The foot carries a 1.8 m welding robot arm on its stand. Heights count from the stand's face, angles from +X.

- Stand: four M10 bolts on Ø190 at 45°, 135°, 225° and 315°; Ø6 pins on Ø167 at 45° and 225°, up to 1 mm out of place.
- First joint: its socket starts at 62 mm, Ø138 and 18.5 deep, with a Ø150 rim. Sixteen M5 radial screws sit at 73.5 mm, the first at 11.25°; Ø4 dowels at 90° and 180°.
- At +Y, 28 mm up: an M23 connector with a 26 mm square flange, a Ø19.6 body reaching 16 mm in, and four M3 on a 19.8 mm square. At +X, 28 mm up: an M5 earth screw.
- Below: a Ø154 × 1.5 cover with four M3 on Ø145, at the bolts' angles, clear of the stand.
- Load: 450 N m tilting, 450 N m twisting.
- Grinding dust; 400 a year, little tooling money.

A hollow body with lugs, pads and a round neck wastes much metal if milled from solid, and 400 a year won't pay for a die. I sand cast it in A356, with 1.5° of draft, and machine the joint faces.

The tilting moment puts 450 / 0.19 = 2.4 kN on the worst bolt. Each bolt clamps 15 mm of metal at the bottom of a Ø21 well, which takes a washer. One pin gets a round hole, the other a radial slot 8 mm long, so the pins' spacing may be 1 mm out.

The spigot is Ø137.9 outside and Ø122 inside. At 450 N m its bending stress is about 6 MPa, allowing for the screw and dowel holes. Below it the room widens to Ø134 for connector and cables. The pads stand 82 mm from the axis, which gives both fittings flat faces. A recess 5 mm deep keeps cover and screw heads off the stand.

CAD program (FreeCAD, mm):

```python
"""Foot."""

import math
import FreeCAD as App
import Part
from FreeCAD import Vector

SPIGOT_SLIP = 0.1  # off the spigots between the links, H8/f8
RUNNING_GAP = 0.5  # by which a spigot ends short of its socket's floor
SEAM_EDGE = 1  # chamfer on each side of a joint's seam
BAND_LIP = 1  # keeps a band in its groove
PITCH = {2: 0.4, 2.5: 0.45, 3: 0.5, 4: 0.7, 5: 0.8, 6: 1, 8: 0.75, 10: 0.75}  # M8 and M10 are fine threads, not used here
TAP_DRILL = {2: 1.6, 2.5: 2.05, 3: 2.5, 4: 3.3, 5: 4.2, 6: 5, 8: 7.2, 10: 9.2}
CLEAR = {2: 2.4, 2.5: 2.9, 3: 3.4, 4: 4.5, 5: 5.5, 10: 11}
SUNK_BELOW = 0.25  # countersunk heads and dowels under the floor of the band's groove
SEAM_DOWEL = 4
SEAM_DOWEL_ANGLES = (0, 90)
DOWEL_GRIP, DOWEL_VENT = 0.03, 2.5  # a seam's dowels are pressed into the spigot, down to a step over a vent


class Seam:
    """A spigot in a socket, clocked by two radial dowels and held by radial countersunk screws. Flange sealant closes the shoulder, a black band the screws."""

    def __init__(self, d, rim, band, groove, spigot, bore, screw, screws, dowel_length=8):
        self.d = d
        self.spigot = spigot
        self.bore = bore  # inside the spigot
        self.screw = screw
        self.screws = screws
        self.screws_at = rim + band / 2  # rim is from the seam to the band
        self.spigot_length = rim + band + BAND_LIP - RUNNING_GAP
        heads_r = d / 2 - groove - SUNK_BELOW
        self.dowel_depth = spigot / 2 - heads_r + dowel_length  # in the spigot


LARGE_SEAM = Seam(d=150, rim=5.5, band=12, groove=1.5, spigot=138, bore=122, screw=5, screws=16)
PORT_CONE = (9, 2)  # the room, which narrows from FOOT_BORE_TOP up, reaches the spigot's bore at the second depth under the shoulder; the first is not used here
FOOT_D, FOOT_RIM, FOOT_BLEND, FOOT_BLEND_R, FOOT_HIGH = 162, 27, 47, 50, 62
FOOT_BORE, FOOT_BORE_TOP = 134, 52
FOOT_DRAFT, FOOT_STEP = 1.5, 0.3
BOLT, BOLT_CIRCLE, BOLT_WELL, BOLT_SEAT = 10, 190, 21, 15  # the wells take an ISO 7089 washer
LUG_WIDE, LUG_HIGH, LUG_ROUND, LUG_BLEND, LUG_START = 30, 50, 9, 18, 45
PIN, PIN_SLOT, PIN_CIRCLE, PIN_DEPTH = 6, 8, 167, 8  # a hole and a radial slot, so that the stand's pins may be 1 out
COVER_D = 154
COVER_RECESS = 5
COVER_CIRCLE = 145
COVER_SCREW = 3
COVER_SCREW_LENGTH = 8
PAD_FACE, PAD_ROUND = 82, 5  # the two pads: their faces from the axis, and their corners
INLET_Z = 28
INLET_PAD = 34
INLET_HOLE = 20
INLET_SPACING = 19.8
INLET_SCREW = 3
INLET_SCREW_LENGTH = 8
EARTH_Z = 28
EARTH_PAD = 16
EARTH_SCREW = 5
ORIGIN, X, Y, Z = Vector(0, 0, 0), Vector(1, 0, 0), Vector(0, 1, 0), Vector(0, 0, 1)


def tan(degrees):
    return math.tan(math.radians(degrees))


def turned(*corners):
    """A round piece, from the corners (r, z) of its half section."""
    points = [Vector(r, 0, z) for r, z in corners]
    return Part.Face(Part.makePolygon(points + points[:1])).revolve(ORIGIN, Z, 360)


def circle_of(diameter, count, z=0, start=0):
    """Places on a bolt circle."""
    return [
        App.Placement(ORIGIN, App.Rotation(Z, start + 360 * k / count)) * App.Placement(Vector(diameter / 2, 0, z), App.Rotation())
        for k in range(count)
    ]


def radial(r, z, angle):
    """A place on a round wall, with its z pointing outward."""
    return App.Placement(ORIGIN, App.Rotation(Z, angle)) * App.Placement(Vector(r, 0, z), App.Rotation(Y, 90))


def drill(place, radius, depth):
    """What a hole takes away, from a place down."""
    return Part.makeCylinder(radius, depth, ORIGIN, -Z).transformed(place.toMatrix())


def blind_thread(place, size, depth):
    """What a blind tapped hole takes away, from a place down."""
    return [drill(place, size / 2, depth), drill(place, TAP_DRILL[size] / 2, depth + 3 * PITCH[size])]


def slot(inner, outer, r, z):
    """Outline of a slot along x, given the centres of its round ends."""
    return Part.Wire([
        Part.LineSegment(Vector(inner, -r, z), Vector(outer, -r, z)).toShape(),
        Part.Arc(Vector(outer, -r, z), Vector(outer + r, 0, z), Vector(outer, r, z)).toShape(),
        Part.LineSegment(Vector(outer, r, z), Vector(inner, r, z)).toShape(),
        Part.Arc(Vector(inner, r, z), Vector(inner - r, 0, z), Vector(inner, -r, z)).toShape(),
    ])


FLIP = App.Placement(ORIGIN, App.Rotation(X, 180))


def spigot_holes(s, seam):
    """The radial holes of a spigot, which points up from its seam."""
    r, through = s.spigot / 2, (s.spigot - s.bore) / 2 + 1
    holes = [drill(seam * radial(r, s.screws_at, 360 * (k + 0.5) / s.screws), s.screw / 2, through) for k in range(s.screws)]
    for angle in SEAM_DOWEL_ANGLES:
        place = seam * radial(r, s.screws_at, angle)
        holes += [
            drill(place, (SEAM_DOWEL - DOWEL_GRIP) / 2, s.dowel_depth),
            drill(place, SEAM_DOWEL / 2 - 0.1, s.dowel_depth + 0.5),
            drill(place, DOWEL_VENT / 2, through),
        ]
    return holes


def foot_neck():
    rim = Vector(FOOT_D / 2 - FOOT_RIM * tan(FOOT_DRAFT) - FOOT_STEP, 0, FOOT_RIM)
    blend = Vector(LARGE_SEAM.d / 2 + (FOOT_HIGH - FOOT_BLEND) * tan(FOOT_DRAFT), 0, FOOT_BLEND)
    top = Vector(LARGE_SEAM.d / 2, 0, FOOT_HIGH)
    chord = blend - rim
    sagitta = FOOT_BLEND_R - math.sqrt(FOOT_BLEND_R**2 - (chord.Length / 2) ** 2)
    middle = (rim + blend) * 0.5 + Vector(-chord.z, 0, chord.x) * (sagitta / chord.Length)  # hollow, toward the axis
    outline = Part.Wire([
        Part.Arc(rim, middle, blend).toShape(),
        Part.LineSegment(blend, top).toShape(),
        Part.LineSegment(top, Vector(0, 0, FOOT_HIGH)).toShape(),
        Part.LineSegment(Vector(0, 0, FOOT_HIGH), Vector(0, 0, FOOT_RIM)).toShape(),
        Part.LineSegment(Vector(0, 0, FOOT_RIM), rim).toShape(),
    ])
    return Part.Face(outline).revolve(ORIGIN, Z, 360)


def lug_places(diameter, z=0):
    return circle_of(diameter, 4, z, LUG_START)


def plinth_outline(z):
    draft = z * tan(FOOT_DRAFT)
    r, half, blend = FOOT_D / 2 - draft, LUG_WIDE / 2 - draft, LUG_BLEND + draft
    tip = BOLT_CIRCLE / 2
    # the blend between the rim and a lug's side: its centre, its end on the rim and its middle
    cy = half + blend
    cx = math.sqrt((r + blend) ** 2 - cy**2)
    rx, ry = cx * r / (r + blend), cy * r / (r + blend)
    dx, dy = (rx - cx) / 2, (ry + half) / 2 - cy
    mx, my = cx + dx * blend / math.hypot(dx, dy), cy + dy * blend / math.hypot(dx, dy)
    diagonal = r * math.sqrt(0.5)
    edges = []
    for k in range(4):
        turn = App.Rotation(Z, LUG_START + 90 * k)

        def at(x, y):
            return turn.multVec(Vector(x, y, z))

        edges += [
            Part.Arc(at(rx, -ry), at(mx, -my), at(cx, -half)).toShape(),
            Part.LineSegment(at(cx, -half), at(tip, -half)).toShape(),
            Part.Arc(at(tip, -half), at(tip + half, 0), at(tip, half)).toShape(),
            Part.LineSegment(at(tip, half), at(cx, half)).toShape(),
            Part.Arc(at(cx, half), at(mx, my), at(rx, ry)).toShape(),
            Part.Arc(at(rx, ry), at(diagonal, diagonal), at(ry, rx)).toShape(),
        ]
    return Part.Wire(edges)


def foot_plinth():
    """The round rim, blended out into the four lugs."""
    return Part.makeLoft([plinth_outline(0), plinth_outline(FOOT_RIM)], True, True)


def foot_lug():
    """The top of one bolt lug, along +x: drafted, and rounded all along its top edge."""
    r = LUG_WIDE / 2 - FOOT_RIM * tan(FOOT_DRAFT) - FOOT_STEP
    top_r = r - (LUG_HIGH - FOOT_RIM) * tan(FOOT_DRAFT)
    inner, outer = FOOT_BORE / 2, BOLT_CIRCLE / 2
    lug = Part.makeLoft([slot(inner, outer, r, FOOT_RIM), slot(inner, outer, top_r, LUG_HIGH)], True, True)
    return lug.makeFillet(LUG_ROUND, [e for e in lug.Edges if e.BoundBox.ZMin > LUG_HIGH - 0.01])


def foot_pad(wide, z):
    """A drafted pad along +x, for a fitting at height z."""
    x, high, half = FOOT_BORE / 2, z + wide / 2, wide / 2 + 1
    top = half - high * tan(FOOT_DRAFT)
    profile = Part.makePolygon([
        Vector(x, -half, 0),
        Vector(x, half, 0),
        Vector(x, top, high),
        Vector(x, -top, high),
        Vector(x, -half, 0),
    ])
    pad = Part.Face(profile).extrude(Vector(PAD_FACE - x, 0, 0))
    corners = [e for e in pad.Edges if e.BoundBox.ZMin > high - 0.01 and abs(e.CenterOfMass.y) > 1]
    return pad.makeFillet(PAD_ROUND, corners)


def foot_skin():
    lug = foot_lug()
    pieces = [foot_neck()]
    pieces += [lug.rotated(ORIGIN, Z, LUG_START + 90 * k) for k in range(4)]
    pieces += [foot_pad(EARTH_PAD, EARTH_Z), foot_pad(INLET_PAD, INLET_Z).rotated(ORIGIN, Z, 90)]
    return foot_plinth().fuse(pieces).removeSplitter()


def foot_room(beyond=1):
    s, top = LARGE_SEAM, FOOT_HIGH + LARGE_SEAM.spigot_length + beyond
    return turned((0, -beyond), (FOOT_BORE / 2, -beyond), (FOOT_BORE / 2, FOOT_BORE_TOP), (s.bore / 2, FOOT_HIGH - PORT_CONE[1]), (s.bore / 2, top), (0, top))


INLET = radial(PAD_FACE, INLET_Z, 90)
EARTH = radial(PAD_FACE, EARTH_Z, 0)
INLET_SCREWS = [
    INLET * App.Placement(Vector(x, y, 0), App.Rotation())
    for x in (-INLET_SPACING / 2, INLET_SPACING / 2)
    for y in (-INLET_SPACING / 2, INLET_SPACING / 2)
]
PIN_PLACES = circle_of(PIN_CIRCLE, 2, 0, LUG_START)
FOOT_SEAM = App.Placement(Vector(0, 0, FOOT_HIGH), App.Rotation(Z, 90))

s = LARGE_SEAM
spigot_r, spigot_top = (s.spigot - SPIGOT_SLIP) / 2, FOOT_HIGH + s.spigot_length
spigot = turned((0, FOOT_HIGH), (spigot_r, FOOT_HIGH), (spigot_r, spigot_top - SEAM_EDGE), (spigot_r - SEAM_EDGE, spigot_top), (0, spigot_top))
part = foot_skin().fuse(spigot).removeSplitter()
part = part.cut(turned((s.d / 2 - SEAM_EDGE - 1, FOOT_HIGH + 1), (s.d / 2 + 1, FOOT_HIGH - SEAM_EDGE - 1), (s.d / 2 + 1, FOOT_HIGH + 1)))
part = part.cut(foot_room())
part = part.cut(Part.makeCylinder(COVER_D / 2 + 0.5, COVER_RECESS))

for place in lug_places(BOLT_CIRCLE):
    part = part.cut(Part.makeCylinder(CLEAR[BOLT] / 2, LUG_HIGH + 2, place.Base - Z))
    part = part.cut(Part.makeCylinder(BOLT_WELL / 2, LUG_HIGH - BOLT_SEAT + 1, place.Base + Z * BOLT_SEAT))

# H7, for the stand's locating pins
part = part.cut(Part.makeCylinder(PIN / 2, PIN_DEPTH, PIN_PLACES[0].Base))
pin_slot = Part.Face(slot(-(PIN_SLOT - PIN) / 2, (PIN_SLOT - PIN) / 2, PIN / 2, 0)).extrude(Z * PIN_DEPTH)
part = part.cut(pin_slot.transformed(PIN_PLACES[1].toMatrix()))

holes = []
for place in lug_places(COVER_CIRCLE, COVER_RECESS):
    holes += blind_thread(place * FLIP, COVER_SCREW, COVER_SCREW_LENGTH)
holes.append(drill(INLET, INLET_HOLE / 2, PAD_FACE - FOOT_BORE / 2 + 2))
for place in INLET_SCREWS:
    holes += blind_thread(place, INLET_SCREW, INLET_SCREW_LENGTH - 2)
holes.append(drill(EARTH, EARTH_SCREW / 2, PAD_FACE - FOOT_BORE / 2 + 1))
holes += spigot_holes(s, FOOT_SEAM)
for hole in holes:
    part = part.cut(hole)

result = part.removeSplitter()
Part.show(result)
```
